Each wheel of a small rover sits on a gearmotor's shaft, and a ball bearing is to carry the wheel's load in place of the gearbox. This piece holds that bearing. On the shaft's axis, measured outward from the outer face of the wall: the motor's 12 mm boss stands out 4 mm; the bearing, 12 x 18 x 4 mm, is centred at 16 mm; the hub's flange starts at 18.8 mm; the wheel's middle is at 24 mm and carries up to 70 N, and the floor pushes the tread, 37.5 mm from the axis, sideways with up to 24 N. Two M3 motor screws lie 13.4 mm to either side of the axis and 0.75 mm off it, with heads of 5.6 mm. The hub turning inside sweeps 13.6 mm, and its M4 set screw, 9.5 mm out, must be reached with a key. Two thousand are needed a year, for dry indoor use.

The bearing must run true to the motor's shaft, so the housing is centred on the motor's boss and not on its screws. Boss bore and bearing seat are both turned, in 6061-T6.

The boss enters a 12 mm bore 3.5 mm long. At the other end the 18 mm seat is 4 mm deep, and the 16.5 mm bore behind it leaves a shoulder for the outer ring only. That bore also clears the hub by 1.4 mm. The length is 18 mm, 0.8 mm short of the hub's flange.

The barrel is 20.5 mm outside. This leaves 1.25 mm of wall round the bearing and about 0.4 mm beside the screw heads.

The wheel's 70 N at 24 mm and the side force of 24 N at 37.5 mm give 2.6 N m. Heeling on the edge of the 22 mm flange, that loads the two M3 screws with about 235 N together, which is little for them. The 3 mm flange is milled to two ears, and a 7 mm cross hole admits the set screw and its key.

The part in CadQuery (millimetres):

```python
"""Bearing housing."""

import math
import cadquery as cq

HULL_W = 142
CLEAR_M3 = 3.4
HALF_W = HULL_W / 2
TRACK = 190
MOTOR_OFF = 7
MOTOR_BOSS = 12
MOTOR_PCD = 31
MOTOR_HOLES = [(MOTOR_PCD / 2 * math.cos(math.radians(a)), MOTOR_PCD / 2 * math.sin(math.radians(a)) - MOTOR_OFF) for a in range(30, 360, 60)]
MOTOR_SCREWS = MOTOR_HOLES[::2]
HOUSING_SCREWS = MOTOR_SCREWS[:2]
LEAD_IN = 0.3
SET_SCREW_Z = -14.5
BEARING_D = 18
BEARING_W = 4
BEARING_Z = -10
HOUSING_BORE = 16.5
HOUSING_D, HOUSING_T, HOUSING_WAIST, HOUSING_EAR, HOUSING_PILOT = 20.5, 3, 22, 7, 3.5
HOUSING_L = TRACK / 2 + BEARING_Z + BEARING_W - HALF_W
ACCESS_D, ACCESS_TURN, ACCESS_Z = 7, 97, TRACK / 2 + SET_SCREW_Z - HALF_W  # way through the housing to the hub's set screw


def polar(r, angle, z=0):
    return cq.Vector(r * math.cos(math.radians(angle)), r * math.sin(math.radians(angle)), z)


def housing_flange():
    right, left = [cq.Vector(*at) for at in HOUSING_SCREWS]
    slant = math.degrees(math.acos((HOUSING_WAIST - HOUSING_EAR) / 2 / right.Length))
    start = polar(HOUSING_WAIST / 2, math.degrees(math.atan2(left.y, left.x)) + slant)
    flange = cq.Workplane("XY").moveTo(start.x, start.y)
    for ear, side in ((right, -90), (left, 90)):
        turn = math.degrees(math.atan2(ear.y, ear.x))
        waist = polar(HOUSING_WAIST / 2, turn + slant)
        tip = ear + polar(HOUSING_EAR / 2, turn - slant)
        flange = (
            flange.threePointArc(polar(HOUSING_WAIST / 2, side), polar(HOUSING_WAIST / 2, turn - slant))
            .lineTo(tip.x, tip.y)
            .threePointArc(ear + polar(HOUSING_EAR / 2, turn), ear + polar(HOUSING_EAR / 2, turn + slant))
            .lineTo(waist.x, waist.y)
        )
    return flange.close()


housing = (
    housing_flange()
    .extrude(HOUSING_T)
    .union(cq.Workplane("XY").circle(HOUSING_D / 2).extrude(HOUSING_L))
    .faces(">Z")
    .workplane(origin=(0, 0, 0))
    .cboreHole(HOUSING_BORE, BEARING_D, BEARING_W, HOUSING_L - HOUSING_PILOT)  # H7
    .cut(cq.Workplane("XY").circle(MOTOR_BOSS / 2).extrude(HOUSING_L))  # H8
)
boss_rim = housing.faces("<Z").edges("%CIRCLE").edges(cq.selectors.RadiusNthSelector(1))
housing = housing.edges(">Z").add(boss_rim).chamfer(LEAD_IN)

screws = cq.Workplane("XY").pushPoints(HOUSING_SCREWS).circle(CLEAR_M3 / 2).extrude(HOUSING_T)
access = (
    cq.Workplane(cq.Plane(origin=(0, 0, ACCESS_Z), xDir=(0, 0, 1), normal=polar(1, ACCESS_TURN)))
    .circle(ACCESS_D / 2)
    .extrude(HOUSING_D)
)

result = housing.cut(screws).cut(access)
```
